We need the piece that holds one side of a delivery robot's lower tray shelf and ties the shelf's side frame to the tower. x runs along the vehicle from its middle, y across from its centreline.

- The shelf's underside is at z = 373. It has M5 threads at x = 330 and 450, y = 279.5, and its screws come from below.
- The side frame is an upright steel plate with its inner face at y = 291.5, from x = 278 to 512.
- The tower's post has its end face at x = 274, from y = 257 to 297.
- When shut, a door's folded edge fills x = 275 to 277, outward from y = 288.

The shelf carries 300 N, shared by two sides. Make 600 a year, fit for both left and right.

A flat strip along the top of the side frame does both jobs. It is 191 x 24 mm, laser-cut from 5 mm S235 and welded to the frame along its length and to the post at its end.

It runs from the post's face at x = 274 to x = 465, which is 15 mm past the outer screw. Its share of the load is 150 N, so the thickness serves welding more than strength.

The corner between post and frame would hit the door's folded edge. I cut it off by 10 mm, which leaves about 2.5 mm of air and still 14 mm of strip against the post.

The M5 screws pass through 6.5 mm holes. The extra 0.75 mm all round takes up the weldment's error. The strip is flat, so turning it over makes the opposite hand.

The part in CadQuery (millimetres):

```python
"""Shelf lug. Runs along the top of a side frame, which lies toward +y, and ties it to the tower's post. Its cut corner clears the door's folded edge.
x is the vehicle's; y = 0 is the line of the screws, 279.5 from the centreline, and z = 0 is the strip's underside, at 368 on the vehicle."""

import cadquery as cq

SHEET_T = 2
LUG = (30, 24, 5)
LOWER_X = 276
SHELF_HOLE = 6.5
SHELF_SCREW_X = (330, 450)
SHELF_LUG_CLIP = 10

LOWER_PANEL_X = LOWER_X - SHEET_T

lug = (
    cq.Workplane("XY", origin=(LOWER_PANEL_X, 0, 0))
    .box(SHELF_SCREW_X[-1] + LUG[0] / 2 - LOWER_PANEL_X, LUG[1], LUG[2], centered=(False, True, False))
    .edges("|Z and <X and >Y")
    .chamfer(SHELF_LUG_CLIP)
    .cut(
        cq.Workplane("XY")
        .pushPoints([(x, 0) for x in SHELF_SCREW_X])
        .circle(SHELF_HOLE / 2)
        .extrude(LUG[2])
    )
)

result = lug
```
